Where the aileron is cut out of a small drone's outer wing, the wing's two thin plastic skins end in free edges, and this part closes the gap between them and keeps them apart. The cut-out is 603 mm long, the skins stop 1 mm ahead of the hinge line, and their inner faces are 14.5 mm apart there, opening forward by 0.25 mm per mm; foam fills the wing ahead and is cut to suit the part. The aileron hangs from the lower skin and brings about 10 N of air load, spread along its 600 mm, and with two per aircraft the yearly need is 60.

The job is a long, straight, light wall with good glue faces, so I take a strip of 3 mm plywood, 600 × 14.4 mm, cut by laser. It bonds to both skins and to the foam. The air load is only 10 N over the whole length, so thickness is set by the glue line along each edge rather than by strength: 3 × 600 mm gives 1,800 mm² per skin.

The rear face stands 1.2 mm ahead of the hinge line, just inside the skins' edges. The height is fixed there, where the gap is smallest, less 0.1 mm for glue. Across the strip's 3 mm the upper skin rises by another 0.7 mm. I leave the edge square and let adhesive fill that wedge; a bevel 600 mm long would be a second operation for no useful strength.

CAD program (build123d, mm):

```python
"""Aileron spar. Closes the wing ahead of the aileron.

Drawn lying on its rear face, which stands AILERON_SPAR_Y ahead of the hinge line: x along the hinge from mid-length, y up from the lower skin's inner face, z forward."""

import math
from build123d import *

GLUE = 0.1  # bond line
PLY = 3  # thickness of the plywood
SKIN = 0.4
ROOT_CHORD, TIP_CHORD, TIP_SWEEP = 328, 207, 36
PANEL = 891
EDGE = 1.4  # trailing edge
FLANK = {1: 0.21, -1: 0.035}  # slope of the straight upper and lower flanks
AILERON_SPAN = 600
AILERON_CHORD = 55
AILERON_SPAR_Y = 1.2


def planform(x):
    """Leading edge and chord of an outer panel at x."""
    return TIP_SWEEP * x / PANEL, ROOT_CHORD + (TIP_CHORD - ROOT_CHORD) * x / PANEL


TRAILING = Vector(PANEL, sum(planform(PANEL)) - ROOT_CHORD, 0).normalized()
AILERON_RISE = math.tan(math.atan(FLANK[1] / TRAILING.X) + math.atan(FLANK[-1] / TRAILING.X))

with BuildPart() as spar:
    with BuildSketch():
        Rectangle(AILERON_SPAN, round(EDGE + AILERON_RISE * (AILERON_CHORD + AILERON_SPAR_Y) - 2 * SKIN - GLUE, 1), align=(Align.CENTER, Align.MIN))
    extrude(amount=PLY)

result = spar.part
```
